We need the plate that closes the top of a toy robot's body and carries its head. The buyer presses it on by hand, with no glue or tools.

Take the middle of the body as datum, x across and y to the back, with level 0 at the top edges of the body.

- Two side walls, 2 mm thick, centred at x ±24. Each has two tabs, 8 mm long, at y ±11, which rise 4 mm above level 0.
- Chest and back panels end at level 0, with their outer faces at y ±21. The walls' outer faces are at x ±25.
- The head stands on a neck 10 mm wide. Its tab is 8 mm long across the body, 2 mm thick and 4 mm deep, at x 0, y 0.
- The arm bar's top edge is at level -7.5.

The head weighs about 5 g and may be knocked with 9 N. Indoor use; 50,000 a year.

The deck has to tie the two walls together and hold the head upright. A 2 mm plywood plate, cut by laser, does both. The neck's tab then has 2 mm of wood round it and ends 2 mm below the deck, well above the arm bar.

The plate is 51 x 43 mm, so it overhangs the body by 0.5 mm all round and hides the panels' top edges. The walls' tabs stand so near the rim that closed slots would leave only 0.5 mm of wood outside them. I open them to the edge as notches, 2.5 mm deep. They grip the tabs by their length, 7.9 mm for 8, and their inner ends lie against the walls' inner faces.

The neck's slot is closed on all sides, 7.9 x 1.95 mm, because it alone has to hold the head against a knock from any side.

The part in FreeCAD (millimetres):

```python
"""Deck."""

import FreeCAD as App
import Part
from FreeCAD import Vector

PLY = 2.0
GRIP = 0.1  # each slot is this much shorter than its tab, and half as much narrower
TAB = 8.0
BODY_W = 50.0
BODY_D = 42.0
INNER_X = BODY_W / 2 - PLY
WALL_X = INNER_X + PLY / 2
END_TAB_Y = 11.0
DECK_LIP = 0.5


def plate(width, depth, x=0, y=0):
    """A plate of the ply's thickness, centred on x, y."""
    return Part.makeBox(width, depth, PLY, Vector(x - width / 2, y - depth / 2, 0))


def slot(length):
    """The slot for a tab of that length."""
    return plate(length - GRIP, PLY - GRIP / 2)


deck = plate(BODY_W + 2 * DECK_LIP, BODY_D + 2 * DECK_LIP)
notches = [
    plate(PLY + DECK_LIP, TAB - GRIP, x, y)
    for x in (-WALL_X - DECK_LIP / 2, WALL_X + DECK_LIP / 2)
    for y in (-END_TAB_Y, END_TAB_Y)
]
deck = deck.cut(notches + [slot(TAB)])  # the slot is for the neck

result = deck
Part.show(result)
```
